The back of a furnace cabinet has a service opening. Its cover also carries the two cooling fans, so that covers and fans come off together. Datum: the opening's centre, seen from behind, in mm.

- Opening: 276 wide, 190 high, in a flat panel.
- M3 threads in the panel at ±147 sideways and ±85 in height.
- Free panel round it: ±155 sideways, ±135 in height.
- Fans: two, 120 square and 25 deep, inside the cabinet, centred ±70 sideways and 5 up. Holes on 105 square; 140 g each.
- Air must pass freely, but no finger may reach the blades.
- Warm air, laboratory room, mains wiring inside.
- The maker needs 150 a year.

Flat sheet is enough here: the panel behind supports the edges, and the fans weigh only 0.28 kg. Steel DC01, 1.5 mm thick, is laser cut and powder coated, without a single bend.

The plate is 308 x 206 mm. It laps the opening by 16 mm at the sides, where its four screws sit, and by 8 mm above and below. Both fans fit through the opening, so they leave with the hatch.

Each fan blows through eleven slots, 6 mm high with 4 mm webs, their lengths following a circle of 112 mm. They open about 5,800 mm², some 60 % of the fan's own ring, and are too narrow for a finger. Cutting them in the hatch itself saves two separate guards. All screw holes are 3.4 mm.

The plate has its own earth point. Mains wiring lies behind it, and the powder coat insulates it from the panel, so without an earth wire a loose live wire could make the whole hatch live. An M4 x 10 weld stud on the inner face, masked from the coat, takes that wire from the cabinet's frame. It stands on the centre line and 75 mm below the datum, midway between the fans' lower edges and the opening's.

CAD program (build123d, mm):

```python
"""Rear hatch. Carries the two fans.

The origin lies under the cabinet's front left corner, with y to the rear and z up.
The brief's datum, the opening's centre, is at x 160, z 155, on the panel's outer face at y 430.
Seen from behind, x runs to the left.
"""

import math
from collections import namedtuple
from build123d import *

SHEET = 1.5
BIG_FAN = 120
SMALL_FAN = 60
FAN_PITCH = {BIG_FAN: 105, SMALL_FAN: 50}
FURNACE_Y = (0, 430)
COVER_LAP = 16
HATCH_X, HATCH_Z = (22, 298), (60, 250)  # opening behind the heater
FURNACE_FANS = [(x, FURNACE_Y[1], 160) for x in (90, 230)]  # the fans' centres, on the hatch's inner face
EARTH_STUD = (sum(HATCH_X) / 2, FURNACE_Y[1], HATCH_Z[0] + 20)  # on the inner face, below the fans
STUD_COLLAR = 0.8
WAYS = {"+X": (1, 0, 0), "-X": (-1, 0, 0), "+Y": (0, 1, 0), "-Y": (0, -1, 0), "+Z": (0, 0, 1), "-Z": (0, 0, -1)}
CLEARANCE = {2: 2.4, 2.5: 2.9, 3: 3.4, 4: 4.5, 5: 5.5}
Screws = namedtuple("Screws", "kind d length way at")


def grid(xs, ys, zs):
    """Every point with these coordinates; each is one value or several."""
    xs, ys, zs = [v if isinstance(v, (list, tuple)) else [v] for v in (xs, ys, zs)]
    return [(x, y, z) for x in xs for y in ys for z in zs]


def about(middle, pitch):
    return (middle - pitch / 2, middle + pitch / 2)


def inset(span, by):
    return (span[0] + by, span[1] - by)


def fan_screws(centres, size, way, stack):
    return Screws("Pan", 3, 30, way, [p for x, y, z in centres for p in grid(about(x, FAN_PITCH[size]), y + WAYS[way][1] * stack, about(z, FAN_PITCH[size]))])


FURNACE_FAN_SCREWS = fan_screws(FURNACE_FANS, BIG_FAN, "+Y", SHEET)
HATCH_SCREWS = Screws("Cover", 3, 6, "+Y", grid(inset(HATCH_X, -9), FURNACE_Y[1] + SHEET, inset(HATCH_Z, 10)))
CUT = Mode.SUBTRACT
PLANES = {"X": Plane.YZ, "Y": Plane.XZ, "Z": Plane.XY}  # outlines are (y, z), (x, z) and (x, y)
UP = (Align.CENTER, Align.CENTER, Align.MIN)


def facing(point, way, x_dir=None):
    """A place whose z axis points that way."""
    x_dir = x_dir or ("+Y" if "X" in way else "+X")
    return Location(Plane(tuple(point), WAYS[x_dir], WAYS[way]))


def rods(points, way, d, length, mode=Mode.ADD):
    """Cylinders that start at the points and run that way."""
    with Locations(*[facing(p, way) for p in points]):
        Cylinder(d / 2, length, align=UP, mode=mode)


def push(axis, sketch, span, mode=Mode.ADD):
    """Extrudes a sketch along the axis from one end of the span to the other."""
    way = Vector(WAYS["+" + axis])
    extrude(Pos(way * min(span)) * (PLANES[axis] * sketch), amount=max(span) - min(span), dir=way, mode=mode)


def rounded(size, radius, centres=((0, 0),)):
    """Rounded rectangles, or slots where the radius is half their width."""
    with BuildSketch(mode=Mode.PRIVATE) as shape:
        with Locations(*centres):
            if 2 * radius >= min(size):
                SlotOverall(max(size), min(size), rotation=90 * (size[1] > size[0]))
            else:
                RectangleRounded(*size, radius)
    return shape.sketch


def panes(axis, centres, size, radius, span, mode=CUT):
    push(axis, rounded(size, radius, centres), span, mode)


def pane(axis, us, vs, radius, span, mode=CUT):
    panes(axis, [(sum(us) / 2, sum(vs) / 2)], (max(us) - min(us), max(vs) - min(vs)), radius, span, mode)


def opposite(way):
    return {"+": "-", "-": "+"}[way[0]] + way[1]


def clear(*patterns):
    for s in patterns:
        rods(s.at, opposite(s.way), CLEARANCE[round(s.d * 2) / 2], s.length, CUT)


def fan_slots(span, fans):
    for x, _, z in fans:
        for k in range(-5, 6):
            panes("Y", [(x, z + 10 * k)], (round(2 * math.sqrt(56**2 - (10 * k) ** 2)), 6), 3, span)


span = (FURNACE_Y[1], FURNACE_Y[1] + SHEET)
with BuildPart() as hatch:
    pane("Y", inset(HATCH_X, -COVER_LAP), inset(HATCH_Z, -COVER_LAP / 2), 4, span, Mode.ADD)
    fan_slots(span, FURNACE_FANS)
    clear(FURNACE_FAN_SCREWS, HATCH_SCREWS)
    rods([EARTH_STUD], "-Y", 5.5, STUD_COLLAR)
    rods([EARTH_STUD], "-Y", 4, 10)  # M4 x 10 weld stud for the earth wire, masked from the coat

result = hatch.part
```
